This plate closes the bottom of a small Stirling engine's air chamber and takes in heat from a mug of hot water, with steam at up to 100 °C and a rim 70 to 80 mm across beneath it. A silicone seal, 76.8 mm inside and 82.4 mm outside, lies flat on its top and has to be kept central; six M1.6 screws pass through on an 84.5 mm circle, the first at 30° and the rest every 60°, to an upper plate 89 mm across whose edge it should match. A 74 mm displacer comes down to 1.5 mm above the seal's landing and must not come nearer than 1 mm to the plate. The trapped air can reach 0.2 bar. We need 30,000 a year.

Steam and hard water call for a metal that needs no coating, so I use 304 stainless sheet. At 0.8 mm, held on the 84.5 mm screw circle, 0.2 bar gives about 1.24 × 0.02 × 42.25² / 0.8² = 69 MPa, which is low.

To centre the seal I raise the middle of the plate by 0.3 mm. The step is 76 mm across on top and 76.6 mm at its foot, so it enters the 76.8 mm seal with 0.1 mm a side. It leaves 1.2 mm under the displacer. Its wall slopes at 45°, which a shallow press stroke forms easily.

The step is pressed first, so that it can't pull the screw holes out of place. Then the six 1.8 mm holes are pierced and the 89 mm disc is blanked. Each hole keeps 1.35 mm of metal to the edge and lies just outside the seal.

The model, in OpenSCAD:

```openscad
// Hot plate.

$fn = 96;

PLATE_D = 89;
HOT_T = 0.8;
STEP_D = 76;                    // raised middle of the hot plate, which centres the seal
STEP_H = 0.3;
TIES = 6;
TIE_CIRCLE = 84.5;
TIE_START = 30;
TIE_HOLE = 1.8;

eps = 0.01;

top = STEP_D / 2;
foot = STEP_D / 2 + STEP_H;

// A half section of [r, z] corners, revolved about z.
module turned(profile) {
    rotate_extrude($fn = 360)
        polygon(profile);
}

module plate() {
    difference() {
        turned([[0, STEP_H], [top, STEP_H], [foot, 0], [PLATE_D / 2, 0], [PLATE_D / 2, HOT_T],
                [foot, HOT_T], [top, STEP_H + HOT_T], [0, STEP_H + HOT_T]]);

        for (i = [0 : TIES - 1])
            rotate(TIE_START + i * 360 / TIES)
                translate([TIE_CIRCLE / 2, 0, -eps])
                    cylinder(d = TIE_HOLE, h = HOT_T + 2 * eps);
    }
}

plate();
```
